The top plate of a surgical cart's column has a hard steel edge at 1.75 m, near people's heads. It needs a soft surround.

- Plate: 256 mm square, 15 mm thick, with 8 mm corner radii.
- Each side has a shallow recess with screw heads. They end 0.3 mm inside the plate's outline and should be hidden.
- A cover of the same 256 mm outline stands on the plate.
- Arm barrels pass opposite the middle of three sides, 159 mm from the column's axis at the nearest. Nothing may touch them.
- Indoor use, wiped with disinfectant.
- Quantity: 20 a year.

A closed ring of rubber covers the edge and the screws in one piece. I have it cut by water jet from 15 mm sheet, as thick as the plate, so its top and bottom finish flush. A laser would char and taper the edge of rubber this thick, and that edge is the face people see. A moulded ring would need a tool that 20 pieces can't repay.

The opening is the plate's own 256 mm square with 8 mm corners. The screw heads stay inside that line and don't push the ring out. It is glued to the plate's edge.

The ring is 8 mm wide, which brings its faces to 136 mm from the axis and leaves 23 mm to the passing barrels. Outer corners of 16 mm keep the width even round the bends.

The model, in CadQuery:

```python
"""Column band. Rubber band round the top plate."""

import cadquery as cq

COLUMN = 256
FOOT_T = 15


def slab(size, radius):
    """A square plate with rounded corners, standing on the ground."""
    return cq.Workplane("XY").rect(size, size).extrude(FOOT_T).edges("|Z").fillet(radius)


result = slab(COLUMN + 16, 16).cut(slab(COLUMN, 8))
```
